Near the plug of a steam and process valve, the 9.45 mm stem needs a guide that also carries the packing. Your datum is the flat top of a PEEK wiper, 9.85 mm inside and 15.3 mm outside, at the bottom of a 16 mm bore.

The first packing ring has its grooved face 6.5 mm above the datum. The groove is 82° wide and 1.5 mm deep, centred on 12.75 mm diameter, with a mouth 2.6 mm across. Its two lips must be wedged apart, against stem and bore. They are 0.15 mm oversize a side, so the stem may not wander further than that. The stem's other guide begins 54 mm above the datum.

A spring loads the whole stack with 260 N. The stem strokes 14 mm every few minutes, in water, alcohol mixes and steam at -10 to 180 °C, without lubrication or service. Plan for 6,000 a year.

The stem runs here unlubricated in steam, so the bush is PTFE, turned from tube, with carbon in it against creep.

The bore is 9.6 mm and the outside 15.9 mm. That gives 0.075 mm a side at the stem and 0.05 mm at the wall. Together they let the stem wander 0.125 mm, still less than the 0.15 mm by which the packing lips are oversize.

The wall gap does not take all the swelling. At 1 in 10,000 per degree, the PTFE outgrows the steel bore by about 0.11 mm a side between 20 and 180 °C, so it fills the bore near 95 °C and is then squeezed inwards by about 0.06 mm. Its own bore has grown by 0.08 mm meanwhile, so the hot stem still runs free. If the squeeze stays as a set, the cold bush at worst just touches the stem, as the packing lips do anyway.

The top is a 90° ridge. It is blunter than the 82° groove above it, so it bears on the groove's mouth and pushes the two lips apart. Its crest is a 0.6 mm flat instead of a knife edge, and reaches 1 mm into the 1.5 mm groove without touching bottom.

The foot is coned from 15.9 to 14 mm to lead the bush down the bore. On the wiper, 260 N over 78 mm² is 3.3 MPa.

The part in FreeCAD (millimetres):

```python
"""Guide bush."""

import FreeCAD as App
import Part
from FreeCAD import Vector
from math import radians, tan

PACKING_D = 16
GUIDE_D = 9.5
STEM_D = 9.45
VEE = 1.5
VEE_ANGLE = 82
CREST = 0.3
BUSH_L = 6.5


def outline(points):
    """Half section of a round piece from corners (diameter, height)."""
    corners = [Vector(d / 2, 0, z) for d, z in points]
    return Part.Face(Part.makePolygon(corners + corners[:1]))


VEE_D, VEE_W = (GUIDE_D + PACKING_D) / 2, VEE * tan(radians(VEE_ANGLE / 2))


def ridge(z, bore, outside):
    """A ridge that carries the next ring's face at the height z."""
    return [(d, z + VEE_W - abs(d - VEE_D) / 2) for d in (outside, VEE_D + 2 * CREST, VEE_D - 2 * CREST, bore)]


RING_BORE, RING_D = STEM_D + 0.15, PACKING_D - 0.1  # room to swell in steam
BUSH_FOOT = [(PACKING_D - 2, 0), (RING_D, 1)]
points = [(RING_BORE, 0), *BUSH_FOOT, *ridge(BUSH_L, RING_BORE, RING_D)]

result = outline(points).revolve(Vector(0, 0, 0), Vector(0, 0, 1), 360)
Part.show(result)
```
